- Job: close a service opening in the side of a machine's body, beside its tanks. It comes off for service. The same part must fit left and right.
- Datum: the body's tilt pivot, on the body's flat outer face; y forward, z up.
- Opening: y 222 to 534, z 106 to 479, corners rounded 40 mm.
- Four M6 threads in the body: at y 208 and 548, each at z 92 and 493.
- Neighbours on the same face: another cover ends at y 190, a lid begins at y 565, and a sloping skirt comes down to z 509 at the front corner.
- Branches and rain; no air is needed through it. 120 a year.

The body's face is flat and one part has to fit both sides, so the cover is a plain blank of 2 mm DC01, laser-cut and painted.

- **Outline:** 364 × 425 mm, from y 196 to 560 and z 80 to 505. It laps the opening by 26 mm all round, and leaves 4 to 6 mm to the neighbours, so each comes off alone.
- **Holes:** four of 6.6 mm, 12 mm in from the edges, on the body's threads. The play takes up the position errors of a welded body.
- **Corners:** rounded 8 mm, so they don't catch twigs or hands.
- **No folds and no vents:** a flat blank is the same from both faces, so one part serves left and right. Whole sheet also keeps rain off the tanks.

CAD program (OpenSCAD, mm):

```openscad
// Tank cover. y and z are from the tilt pivot; x = 0 is the middle of the sheet, 1 mm outside the body's face.

$fn = 96;

eps = 0.01;
clear_6 = 6.6;
cover_t = 2;
corner_r = 8;
tank_cover = [196, 560, 80, 505];

// Round holes in the sketch at hand.
module holes(points, d) {
    for (p = points)
        translate(p) circle(d = d);
}

function cover_screws(cover) =
    let (y0 = cover[0], y1 = cover[1], z0 = cover[2], z1 = cover[3],
         count = y1 - y0 > 500 ? 3 : 2)
    [for (k = [0 : count - 1], z = [z0 + 12, z1 - 12])
        [y0 + 12 + (y1 - y0 - 24) * k / (count - 1), z]];

module side_cover(cover) {
    difference() {
        translate([cover[0], cover[2]])
            offset(r = corner_r) offset(delta = -corner_r)
                square([cover[1] - cover[0], cover[3] - cover[2]]);
        holes(cover_screws(cover), clear_6);
    }
}

module make_tank_cover() {
    rotate([90, 0, 90])
        linear_extrude(height = cover_t, center = true)
            side_cover(tank_cover);
}

make_tank_cover();
```
